Two parallel beams carry the bearing seat of a 1,000 kg welding turntable. Design one of them; 80 are needed a year.

- It is welded between two frame rails of 73 mm square tube, 654 mm apart, with its top flush with theirs.
- Worst load: 11.5 kN downward, to be taken at mid-span.
- The seat is a 19 mm steel plate lying on 1 mm shims on the beam. It has M12 threads on the beam's centreline at -120, 0 and +120 mm from mid-span.
- A bearing covers the plate's top, so the M12 cap screws (head 18 mm across) go in and are tightened from below.
- The seat is shimmed flat after welding, so the screws must stay accessible.

An 11.5 kN load at the middle of 654 mm bends the beam with 1.88 kNm. Square tube, 73 mm with 4.8 mm walls in S235, matches the rails' height and is simply sawn to length.

The screws clamp through the top wall only, with their heads inside the tube, so tightening cannot squash the section. Each place therefore has two holes in line: 13.5 mm in the top wall for the M12 shank, and 22 mm in the bottom wall, through which the 18 mm head and the key pass.

The middle pair sits where bending is greatest. With both holes taken out, about 20.8 cm³ of section modulus remain, so the stress is 90 MPa. The 13.5 mm holes also leave the screws some play to find the seat's threads after the frame has moved in welding.

The model, in CadQuery:

```python
"""Cross member."""

import cadquery as cq

INCH = 25.4
CLEAR = {4: 4.5, 5: 5.5, 6: 6.6, 8: 9, 10: 11, 12: 13.5, 16: 17.5}  # clearance holes
FRAME_W = 800
TUBE, TUBE_R = 2.875 * INCH, 6
TUBE_WALL = 4.8
SHORT_RAIL = FRAME_W - 2 * TUBE
SEAT_SCREW, SEAT_SCREW_YS, SEAT_ACCESS = 12, (-120, 0, 120), 22  # from below, through the cross members


def tube(length):
    """The frame's square tube, centred on the origin."""
    bore = TUBE - 2 * TUBE_WALL
    inside = cq.Workplane().box(length, bore, bore).edges("|X").fillet(TUBE_R - TUBE_WALL)
    return cq.Workplane().box(length, TUBE, TUBE).edges("|X").fillet(TUBE_R).cut(inside)


CROSS_HOLES = [(x, 0) for x in SEAT_SCREW_YS]  # these are plain

result = (
    tube(SHORT_RAIL)
    .faces(">Z").workplane(origin=(0, 0, 0))
    .pushPoints(CROSS_HOLES).hole(CLEAR[SEAT_SCREW], 2 * TUBE_WALL)
    .faces("<Z").workplane(origin=(0, 0, 0))
    .pushPoints(CROSS_HOLES).hole(SEAT_ACCESS, 2 * TUBE_WALL)
)
```
